A small combat robot runs on two narrow wheels, which get knocked about and are replaced often. Measure from the end face of the hub that carries the wheel.
- The hub is a hexagon, 12.7 mm across flats, that comes from the robot's side and ends at the datum. A fixed plate's screw heads lie 10.3 mm behind it.
- From the datum a 1/4-20 UNC stud stands out 10 mm. Two jam nuts, 4 mm high and 11.1 mm across flats, must both go fully onto it.
- The tyre is a ribbed rubber strip, 8 mm wide and 1.5 mm thick, glued on. Over it the wheel measures 74 mm.
- The load is about 5 N of weight and 0.28 N m of torque, reversing.
- The club needs four a year and makes them itself, so a lost wheel should cost pennies.

Cheap spares made in the club point to a filament print, here in ABS. The strip settles the outside: 71 mm across and 8 mm wide.

The stud settles the middle. Of its 10 mm the two nuts need 8, which leaves a web of 2 mm between hub and nuts. The other 6 mm of the width become a hexagon pocket over the end of the hub. It measures 13.05 mm across flats, 0.35 mm more than the hub, so it slides on by hand. The hexagon carries the torque. With that play the hub's corners press on the pocket's flats 3.34 mm from their middles: 0.28 N m at 3.34 mm is 84 N, or 14 N at each of six corners, which ABS bears in a pocket 6 mm deep. The nuts only clamp the web.

The wheel is printed with its outer face on the bed, so the pocket opens upward and needs no support. A 0.5 mm chamfer at the pocket's mouth guides the hub in, and the stud's hole is 6.7 mm.

The part in CadQuery (millimetres):

```python
"""Wheel. z = 0 is its inner face, where the pocket opens; the hub's end face, the datum, lies at z = 6, and the stud points to +z."""

import math

import cadquery as cq

LEAD_IN = 0.5
WHEEL_D = 71
WHEEL_W = 8
WHEEL_WEB = 2  # between the hub's pocket and the nuts
WHEEL_PLAY = 0.35  # on the hub
STUD_D = 6.35  # 1/4-20 UNC
HEX_BAR = 12.7  # across flats

result = (
    cq.Workplane("XY")
    .circle(WHEEL_D / 2)
    .extrude(WHEEL_W)
    .transformed(rotate=(0, 0, 30))
    .polygon(6, (HEX_BAR + WHEEL_PLAY) / math.cos(math.radians(30)))
    .cutBlind(WHEEL_W - WHEEL_WEB)
    .faces("<Z")
    .edges("%LINE")
    .chamfer(LEAD_IN)
    .faces(">Z")
    .workplane(origin=(0, 0, 0))
    .hole(STUD_D + WHEEL_PLAY)
)
```
